Under the tip of a manipulator's arm a tool hangs from a level pin. This piece joins the two upright ears on that pin to the tool's swivel below. Take the pin's axis as height zero, with x pointing back along the arm. The ears end 68 mm below the pin. They are 56 mm wide, centred on x = 0, and 10 mm thick, with inner faces 60 mm apart.

The swivel's flange, Ø156, lies underneath and is held by four M10 on Ø128, at 45° to x. The arm's end is a 50 mm square tube centred on the pin. When the arm is high and the tool swings in, this tube dips up to 37° below level toward +x. A ramp in the swivel's flange, 54 mm wide and from x = 46 outward, makes room for the tube and carries the buffer that ends the swing. The load is 1.1 kN of weight, with up to 300 N m sideways when slewing stops. Need: 60 a year.

The ears and the bolts nearly line up: each ear's corner is 18 mm from a bolt's centre. The plate therefore spans very little, and 8 mm of S355 lying on the swivel's flange is enough. It is a laser-cut disc of Ø156, to match that flange, with four 11 mm holes. The ears are welded on top.

A full disc would hit the arm. At 37° the tube's underside would be about 90 mm below the pin at the disc's rim, while the plate's top is at 68 mm. So the disc has a notch from x = 44 outward. There the tube's underside is only 64.5 mm down, and it clears the plate's edge by 2.8 mm.

The notch is 54 mm wide, 2 mm more than the tube on each side, with R 5 in its corners. It passes between the two bolts on that side.

The part in FreeCAD (millimetres):

```python
"""Fork flange. z = 0 is its underside, 76 mm below the pin's axis; the ears stand on its top face."""

import math
import FreeCAD as App
import Part
from FreeCAD import Vector


def sin(degrees):
    return math.sin(math.radians(degrees))


def cos(degrees):
    return math.cos(math.radians(degrees))


def ring_of(diameter, count, first=0):
    """Points on a pitch circle."""
    return [(diameter / 2 * cos(first + 360 * k / count), diameter / 2 * sin(first + 360 * k / count)) for k in range(count)]


CLEAR = {3: 3.4, 4: 4.5, 5: 5.5, 6: 6.6, 8: 9, 10: 11, 12: 13.5}
FORK_D, FORK_T, FORK_CIRCLE = 156, 8, 128
FORK_NOTCH_X, FORK_NOTCH_W = 44, 54  # clears the raised forearm
FORK_BOLTS = ring_of(FORK_CIRCLE, 4, 45)

flange = Part.makeCylinder(FORK_D / 2, FORK_T)

notch = Part.makeBox(FORK_D, FORK_NOTCH_W, FORK_T, Vector(FORK_NOTCH_X, -FORK_NOTCH_W / 2, 0))
notch = notch.makeFillet(5, [e for e in notch.Edges if e.BoundBox.ZLength > FORK_T / 2])
flange = flange.cut(notch)

for x, y in FORK_BOLTS:
    flange = flange.cut(Part.makeCylinder(CLEAR[10] / 2, FORK_T, Vector(x, y, 0)))

result = flange.removeSplitter()
Part.show(result)
```
